The end position of an air piston is set from outside by this part. Distances are from the inner face of the end cover.

1. The cover is 8 mm thick, threaded 5/16-24 UNF. The thread's axis stands 3.4 mm off the axis of the piston's 21 mm bore.
2. The piston must stop 4.3 mm inside the cover on one side of the machine and 5.9 mm on the other, adjustable by 0.9 mm either way.
3. A 3 mm shock absorber plunger on the bore's axis must land first, fully supported, then the piston's end, a flat ring from 12.6 to 19.5 mm across.
4. Load: 485 N at each landing.
5. Outside sit a 1.3 mm sealing washer and a 4.8 mm nut.
6. It must be turned by a hexagon key, and must not come out while there is pressure behind it.
7. Two to a machine, 2,400 a year.

The thread alone would leave part of the plunger unsupported and reach only about 1 mm onto the piston's end, since its radius is 4 mm and its axis is 3.4 mm off. A head 10.6 mm across covers the plunger and reaches about 2 mm onto the piston's end. It cannot pass the thread in the cover, so nobody can unscrew it into the open under pressure. The screw therefore goes in from inside, and its 3 mm socket is in the outer tip.

The piston lands about 4 mm off the screw's axis. 485 N there puts about 87 MPa on the 6.5 mm neck: 72 in bending and 15 direct. The neck is a round relief, which lets the thread run out without a sharp corner.

The steel is 420 stainless, which can be hardened; only the head is, because that is where the blows land. The screw is turned and threaded from bar, then the socket is broached. One length, 33.4 mm, serves both sides.

The model, in FreeCAD:

```python
"""Stop screw."""

import math
import FreeCAD as App
import Part
from FreeCAD import Vector

UNF_5_16 = (7.94, 25.4 / 24, 6.9)  # 5/16-24 UNF
DRILL_POINT = 118
MOUTH = 0.3  # chamfer round the head's face; the socket's mouth has none
STOP_L, STOP_TIP_D, STOP_TIP_L = 33.4, 6.35, 4
STOP_HEAD_D, STOP_HEAD_T, STOP_NECK_D, STOP_NECK_L = 10.6, 2.5, 6.5, 2  # inside the bore
STOP_SOCKET, STOP_SOCKET_PLAY, STOP_SOCKET_DEPTH, STOP_SOCKET_DRILL = 3, 0.04, 3, 3.8  # for a 3 mm hexagon key


def point_of(d):
    """Length of a drill's point."""
    return d / 2 / math.tan(math.radians(DRILL_POINT / 2))


STOP_THREAD = (STOP_HEAD_T + STOP_NECK_L, STOP_L - STOP_TIP_L)
STOP_TIP_EDGE = 0.6


def stop_screw_outline():
    """(radius, z) from the tip to the head's face on z = 0, before the relief is cut."""
    head, thread, tip = STOP_HEAD_D / 2, UNF_5_16[0] / 2, STOP_TIP_D / 2
    return [(tip - STOP_TIP_EDGE, STOP_L), (tip, STOP_L - STOP_TIP_EDGE), (tip, STOP_THREAD[1]), (thread, STOP_THREAD[1] - (thread - tip)),
            (thread, STOP_HEAD_T + STOP_NECK_L / 2), (head, STOP_HEAD_T + STOP_NECK_L / 2), (head, MOUTH), (head - MOUTH, 0)]


points = [(0, 0), *stop_screw_outline()[::-1], (0, STOP_L), (0, 0)]
half = Part.Face(Part.makePolygon([Vector(r, 0, z) for r, z in points]))

# a round relief between thread and head
neck, round_r = STOP_NECK_D / 2, STOP_NECK_L / 2
low, middle, high = STOP_HEAD_T, STOP_HEAD_T + round_r, STOP_HEAD_T + STOP_NECK_L
arc = Part.Arc(Vector(neck + round_r, 0, high), Vector(neck, 0, middle), Vector(neck + round_r, 0, low))
sides = Part.makePolygon([
    Vector(neck + round_r, 0, low),
    Vector(STOP_HEAD_D, 0, low),
    Vector(STOP_HEAD_D, 0, high),
    Vector(neck + round_r, 0, high),
])
relief = Part.Face(Part.Wire([arc.toShape()] + sides.Edges))
half = half.cut(relief).Faces[0]
screw = half.revolve(Vector(0, 0, 0), Vector(0, 0, 1), 360)

drill_end = STOP_L - STOP_SOCKET_DRILL
drill = Part.makeCylinder(STOP_SOCKET / 2, STOP_SOCKET_DRILL, Vector(0, 0, drill_end))
drill_point = Part.makeCone(0, STOP_SOCKET / 2, point_of(STOP_SOCKET), Vector(0, 0, drill_end - point_of(STOP_SOCKET)))
screw = screw.cut(drill.fuse(drill_point))

corner = (STOP_SOCKET + STOP_SOCKET_PLAY) / 2 / math.cos(math.radians(30))
corners = [Vector(corner * math.cos(math.radians(60 * i)), corner * math.sin(math.radians(60 * i)), STOP_L) for i in range(6)]
hexagon = Part.Face(Part.makePolygon(corners + corners[:1]))
screw = screw.cut(hexagon.extrude(Vector(0, 0, -STOP_SOCKET_DEPTH)))

result = screw
Part.show(result)
```
